A friction disc in a motor's holding brake must turn with the shaft, yet slide freely along it. The hub joins the two. Datum: the shaft shoulder that the hub's front face rests on.

- Shaft: 13.97 mm in diameter. Its 3 mm wide, 6 mm long key is centred 4 mm behind the shoulder and reaches 8.2 mm from the axis.
- Disc: a square opening 18.07 mm across with 3 mm corner radii, from 3.9 to 8.6 mm behind the shoulder, with a 0.5 mm chamfer round its front edge. It is pushed on blind from behind.
- An armature with a 13 mm bore begins at 8.9 mm, and comes up to 0.12 mm nearer as the disc wears. The hub must not touch it.
- Torque: 1.6 N m, in both directions.
- 20,000 a year.

Apart from a lead-in at one end, the outline is the same along the whole length, which suits pressing and sintering: the square and the keyway come from the die, and only the bore is reamed.

The hub is 18 mm across flats, so the disc slides with 0.07 mm of play. The keyway reaches 8.4 mm from the axis. Under a flat that would leave 0.6 mm of wall, so it points at a corner, where the wall is 2 mm at its thinnest before the lead-in. The 14 mm bore leaves 0.03 mm for retaining compound, and the key carries the torque: 1.6 N m at 7 mm radius is 229 N on 3.6 mm² of straight flank, or 64 MPa.

At 8 mm long the hub ends 0.9 mm before a new armature and 0.78 mm before a worn one. Its rear edge tapers in over the last 0.4 mm, so the disc finds the square unseen. The taper ends in a land 0.2 mm wide, which spares the punch a feather edge; the disc's own 0.5 mm chamfer carries it over that step.

CAD program (build123d, mm):

```python
"""Brake hub."""

from build123d import *

KEY_W = 3
HUB_AF = 18
HUB_R = 3
HUB_L = 8
HUB_BORE = 14
KEYWAY_TO = 8.4
KEY_ANGLE = 45


def hub_bore(d=HUB_BORE):
    with BuildSketch() as bore:
        Circle(d / 2)
        Rectangle(KEYWAY_TO, KEY_W + 0.03, align=(Align.MIN, Align.CENTER))
    return bore.sketch


def hub_body():
    """Its lead-in ends in a land, which spares the punch a feather edge."""
    with BuildPart() as body:
        with BuildSketch():
            RectangleRounded(HUB_AF, HUB_AF, HUB_R, rotation=KEY_ANGLE)
        extrude(amount=HUB_L - 0.4)
        for z, inset in ((HUB_L - 0.4, 0.2), (HUB_L, 0.7)):
            with BuildSketch(Plane.XY.offset(z)):
                RectangleRounded(HUB_AF - 2 * inset, HUB_AF - 2 * inset, HUB_R - inset, rotation=KEY_ANGLE)
        loft()
    return body.part


with BuildPart() as hub:
    add(hub_body())
    extrude(hub_bore(), HUB_L, mode=Mode.SUBTRACT)

result = hub.part
```
